A finger lever on a robot-control glove runs on one small ball bearing, held by an M3 screw to the face of an acrylic post. We need the piece between bearing and post.

Requirements, measured from the post's face:
- The bearing's inner ring starts at 1.9 mm. It has a 3 mm bore and is 4.4 mm outside; the shield around it turns and must not be touched.
- The lever's near face is at 1.0 mm, or 0.7 mm when its sheet is thick. Around the bearing it has an 8 mm opening.
- The M3 screw passes through and clamps everything.
- A clenched finger puts a tilting moment of 142 N mm on the post's face. Acrylic cracks under lasting pressure, so keep the pressure from that moment below 5 MPa.
- Sweaty hands, indoors.
- 5,000 a year.

Length is settled: 1.9 mm from post to inner ring. The open question is how to stand on acrylic.

A plain 5 mm sleeve with a 3.1 mm bore has a section modulus of about 10.5 mm³, so 142 N mm would press with 13.5 MPa. A 10 mm foot raises the modulus to 97 mm³ and brings the pressure down to 1.5 MPa, or somewhat more as the foot bends. The foot is 0.5 mm thick, which leaves 0.2 mm to a lever cut from the thickest sheet.

Above the foot the sleeve is 5 mm across. A 0.3 mm chamfer narrows its end to 4.4 mm, the size of the inner ring, so it clamps the ring and stays off the shield.

It is turned from brass bar: round throughout, drilled and parted in one go, and it needs no plating against sweat.

The part in CadQuery (millimetres):

```python
"""Pivot spacer."""

import cadquery as cq

SHEET = 4                       # all acrylic pieces: cast sheet, bought sorted to 3.7 to 4.3
PIVOT_GAP = 1                   # between rocker and upright
BEARING_W = 4
FLANGE_T = 0.9
SPACER_D, SPACER_BORE, SPACER_EDGE = 5, 3.1, 0.3        # from the upright to the inner ring
SPACER_FOOT_D, SPACER_FOOT_T = 10, 0.5                  # spreads the pivot's moment on the upright, and clears a rocker of the thickest sheet
SPACER_L = PIVOT_GAP + SHEET + FLANGE_T - BEARING_W

foot = cq.Workplane("XY").circle(SPACER_FOOT_D / 2).extrude(SPACER_FOOT_T)

spacer = (
    cq.Workplane("XY")
    .circle(SPACER_D / 2)
    .extrude(SPACER_L)
    .faces(">Z")
    .edges()
    .chamfer(SPACER_EDGE)
    .union(foot)
    .faces(">Z")
    .workplane()
    .hole(SPACER_BORE)
)

result = spacer
```
